Between a compass's flat plate and the turning capsule above it, this spring presses the capsule up into its seat with 2 to 4 N, so that the dial turns with light, even drag and no rattle. Taking the plate's face as datum, it lies inside a spigot of 47.8 mm bore and 0.5 mm height, under a flat flange 48.4 mm across whose underside runs at 0.8 mm and can be pressed down to 0.5 mm. The middle 40 mm must stay open for the index line and the capsule's bulging floor; a magnetic needle swings above, temperatures run from -20 to +50 °C, and 100,000 are needed a year.

Only 0.8 mm of height is available, and nothing magnetic is allowed, so I choose a flat ring of spring-hard brass with waves in it. It is 47.5 mm outside, which leaves 0.15 mm a side in the spigot, and 41.5 mm inside, clear of the open middle.

The strip is 0.35 mm thick and the washer 1.25 mm high when free. In the 0.8 mm gap it is squeezed by 0.45 mm, for an estimated 2.7 N. Pressed down to 0.5 mm, it still isn't flat.

The waves come from just two parallel creases, one up and one down, 11.1 mm either side of the centre. That is half the mean radius, so the ring gets three high and three low points, evenly spaced. Blanking and then creasing in a die that bottoms makes them repeatable. The creases are tight, so that the strip yields there and the waves stay.

The part in CadQuery (millimetres):

```python
"""Wave washer. Drawn at its free height: the capsule's flange squeezes it."""

import math

import cadquery as cq

washer_d, washer_bore = 47.5, 41.5
washer_t = 0.35
washer_rise = 0.9
crease_y, crease_r = (washer_d + washer_bore) / 8, 1.5  # two coined creases give three waves that stay
flange_top = 2.3


def wave(rise):
    """A square of strip, wider than the washer, with one crease down and one up."""
    reach, mid = washer_d / 2 + 3, (washer_rise + washer_t) / 2
    end = rise / 2 - rise * (reach - crease_y) / (washer_d / 2 - crease_y)

    # half the thickness, measured along the mitre at a crease and upright at the ends
    inner = math.atan2(rise, 2 * crease_y)
    outer = math.atan2(end - rise / 2, reach - crease_y)
    mitre = washer_t / 2 / math.cos((inner - outer) / 2)
    dy = -mitre * math.sin((inner + outer) / 2)
    dz = mitre * math.cos((inner + outer) / 2)
    end_dz = washer_t / 2 / math.cos(outer)

    top_down = (-crease_y + dy, mid - rise / 2 + dz)
    top_up = (crease_y + dy, mid + rise / 2 + dz)
    bottom_down = (-crease_y - dy, mid - rise / 2 - dz)
    bottom_up = (crease_y - dy, mid + rise / 2 - dz)

    strip = (
        cq.Workplane("YZ", origin=(-reach, 0, 0))
        .polyline([
            (-reach, mid - end + end_dz), top_down, top_up, (reach, mid + end + end_dz),
            (reach, mid + end - end_dz), bottom_up, bottom_down, (-reach, mid - end - end_dz),
        ])
        .close()
        .extrude(2 * reach)
    )
    for (y, z), radius in (
        (top_up, crease_r + washer_t / 2),
        (bottom_up, crease_r - washer_t / 2),
        (top_down, crease_r - washer_t / 2),
        (bottom_down, crease_r + washer_t / 2),
    ):
        strip = strip.edges(cq.selectors.NearestToPointSelector((0, y, z))).fillet(radius)
    return strip


washer = (
    cq.Workplane("XY", origin=(0, 0, -flange_top))
    .circle(washer_d / 2)
    .circle(washer_bore / 2)
    .extrude(2 * flange_top)
    .intersect(wave(washer_rise))
)

result = washer
```
